All motor and encoder lines enter a hanging welding arm through two sockets on its cast base, and this part carries them together with a small battery board, among spatter and dust. From the centre of the base's window, 92 mm wide and 118 mm high, there are M4 threads at x ±53, y ±45; the power socket needs a 48 mm hole and four M4 threads on a 44.4 mm square, under a 57.2 mm flange and a 56.5 mm plug nut, the signal socket an M25 x 1.5 thread for a 38 mm plug, and both reach 12 mm behind their seats. The board measures 44 x 104 mm and sits on 6 mm spacers with M3 screws in a 34 x 94 mm pattern; fitters change its cell by drawing the whole part off, and 30 are made a year.

Threads decide this part. Two sockets and a board all screw into its front, which thin folded sheet couldn't hold, and a casting pattern is hard to justify for a simple box at 30 a year. It is milled from a block of 6061 and painted.

The front is 7 mm thick, enough for the M25 x 1.5, M4 and M3 threads. Behind it lies a room of 96 x 118 mm, 31 mm deep, for the board and its wires. The side walls are 10 mm thick because the long M4 screws run through them to the base, outside the room. The top and bottom walls need only 6 mm.

The board stands along one side and the sockets are stacked along the other, 61 mm apart. That leaves 14 mm between the plugs for fingers. The power socket's tail comes 5 mm through the front, so it stays clear of the board on its 6 mm spacers.

The motor lines in the box carry 200 V, and its paint keeps the four long screws from being a sure bond to the base. So the front has an M4 thread at x 36, y 4 for a lead from the power socket's earth pole; that lead also stays on when the box is drawn off. Inside, a 12 mm circle round the thread is masked from the paint, so that the lead's ring terminal lies on bare metal. Its M4 x 8 screw goes in from there and ends within the front, clear of the plugs.

CAD program (CadQuery, mm):

```python
"""Connector box."""

import cadquery as cq


def mirrored(*spots):
    return [(x, side * y) for x, y in spots for side in (1, -1)]


def corners_of(x, y):
    return mirrored((x, y), (-x, y))


CLEAR = {3: 3.4, 4: 4.5, 5: 5.5, 6: 6.6, 8: 9, 10: 11, 12: 13.5, 16: 17.5}
SOCKET_THREAD = 25
POWER = dict(hole=48, screws=corners_of(22.2, 22.2))  # MIL-DTL-5015 size 32 box receptacle on its gasket
BOX_W = 116
BOX_H = 130
BOX_DEPTH = 38
BOX_WALL = 7
BOX_ROOM = (96, 118, 7)
BOX_SCREWS = corners_of(53, 45)
POWER_SOCKET, SIGNAL_SOCKET = (20, -31), (24, 30)  # two sizes, so the plugs cannot be swapped
BOX_EARTH = (36, 4)  # M4; a 12 mm circle round it stays free of paint inside
BOARD_X = -24
BOARD_SCREWS = corners_of(17, 47)


def oblong(w, h, r, depth):
    """A block on the XY plane with rounded upright edges."""
    return cq.Workplane("XY").rect(w, h).extrude(depth).edges("|Z").fillet(r)


POWER_SCREWS = [(POWER_SOCKET[0] + x, POWER_SOCKET[1] + y) for x, y in POWER["screws"]]
BOARD_POSTS = [(BOARD_X + x, y) for x, y in BOARD_SCREWS]

box = (
    oblong(BOX_W, BOX_H, 6, BOX_DEPTH)
    .cut(oblong(*BOX_ROOM, BOX_DEPTH - BOX_WALL))
    .faces(">Z")
    .workplane(origin=(0, 0, BOX_DEPTH))
    .pushPoints([SIGNAL_SOCKET])
    .hole(SOCKET_THREAD)
    .pushPoints([POWER_SOCKET])
    .hole(POWER["hole"])
    .pushPoints(POWER_SCREWS)
    .hole(4)
    .pushPoints(BOX_SCREWS)
    .hole(CLEAR[4])
    .pushPoints(BOARD_POSTS)
    .hole(3)
    .pushPoints([BOX_EARTH])
    .hole(4)
)

result = box
```
